Close the front end of a thruster's motor can and bring its cable out. The can is 48 mm outside. From its end, the bore is 43.2 for 8.5 mm, tapers to 42 by 10.5, and stays at 42 until 19 deep. Three countersunk M3 x 10 screws come in radially, 120 degrees apart and 5.5 from the end. Stock O-rings are 38 x 2.

The front meets the water, so the cable must leave sideways, midway between two screws. It uses an M12 x 1.5 gland with an 8 mm thread, on a flat sealing ring 16 across. Two wires then run back into the can.

Pressure is 0.05 MPa, in fresh or salt water, and the nose will hit pool walls. Two a year.

A nose that bumps walls and sits in salt water suits acetal: it is tough, doesn't corrode and turns well from rod. The gland's port is then cut on the mill.

The plug that enters the can is 18 long. Its O-ring groove lies 13 from the shoulder, in the 42 bore, with a root of 38.8. That leaves 1.6 for a 2 mm cord, a 20 % squeeze. The ring passes the screw holes freely, because the mouth is wider there.

Those screws lie on the wet side of the ring, so their holes must stay blind. They stop about 2 mm short of the 20 mm wire bore.

Outside, a collar 62 across and 26 long carries a 20 mm spot face for the sealing ring. From there to the wire bore is 19 mm, enough for 11 mm of thread. The front narrows to a 15 mm tip radius, 68 from the shoulder.

CAD program (CadQuery, mm):

```python
"""Nose cone."""

import math
import cadquery as cq

PORT_D = 12
SPIGOT_D = 41.9
SPIGOT_L = 18
RING_Z = 13
RING_ROOT = 38.8
RING_WIDE = 2.7
SPIGOT_LAND = (43.1, 8)
RADIAL_Z = 5.5
RADIAL_ANGLES = (60, 180, 300)
RADIAL_THREAD = 8.6
GLAND_THREAD = 11
GLAND_DRILL = 10.5
NOSE_D, NOSE_COLLAR, NOSE_L, NOSE_TIP, NOSE_BORE, NOSE_GLAND_Z, NOSE_FLAT = 62, 26, 68, 15, 20, 14, 29
UP = (0, 0, 1)


def polar(radius, angle):
    return radius * math.cos(math.radians(angle)), radius * math.sin(math.radians(angle))


def radial(angle, radius, z):
    """A workplane on a round piece's side, looking outward."""
    return cq.Workplane(cq.Plane(origin=(*polar(radius, angle), z), xDir=UP, normal=(*polar(1, angle), 0)))


def spigot(way):
    """Outline of the plug that closes a can, from its tip to its shoulder at z = 0; it reaches toward way * z."""
    r, near, far, land = SPIGOT_D / 2, RING_Z - RING_WIDE / 2, RING_Z + RING_WIDE / 2, SPIGOT_LAND[0] / 2
    return [(a, way * b) for a, b in [(r - 0.6, SPIGOT_L), (r, SPIGOT_L - 1), (r, far), (RING_ROOT / 2, far), (RING_ROOT / 2, near), (r, near), (r, SPIGOT_LAND[1] + 1), (land, SPIGOT_LAND[1]), (land, 0)]]


NOSE_SHOULDER = polar(NOSE_TIP, -42)
NOSE_OUTSIDE = spigot(1) + [(NOSE_D / 2 - 2, 0), (NOSE_D / 2, -2), (NOSE_D / 2, -NOSE_COLLAR)]
NOSE_DEEP = NOSE_GLAND_Z + 8

nose = (
    cq.Workplane("XZ")
    .polyline(NOSE_OUTSIDE)
    .radiusArc((NOSE_SHOULDER[0], NOSE_TIP - NOSE_L + NOSE_SHOULDER[1]), 48)
    .radiusArc((0, -NOSE_L), NOSE_TIP)
    .lineTo(0, -NOSE_DEEP)
    .lineTo(NOSE_BORE / 2, -NOSE_DEEP)
    .lineTo(NOSE_BORE / 2, SPIGOT_L)
    .close()
    .revolve(360, (0, 0, 0), (0, 1, 0))
)

gland = radial(0, NOSE_FLAT, -NOSE_GLAND_Z)
nose = (
    nose.cut(gland.circle(10).extrude(5, combine=False))  # spot face for the gland
    .cut(gland.circle(PORT_D / 2).extrude(-GLAND_THREAD, combine=False))
    .cut(gland.circle(GLAND_DRILL / 2).extrude(-(NOSE_FLAT - 6), combine=False))
)

for a in RADIAL_ANGLES:
    side = radial(a, SPIGOT_LAND[0] / 2, RADIAL_Z)
    nose = nose.cut(side.circle(3 / 2).extrude(-RADIAL_THREAD, combine=False))
    nose = nose.cut(side.circle(2.5 / 2).extrude(-(RADIAL_THREAD + 1), combine=False))

result = nose
```
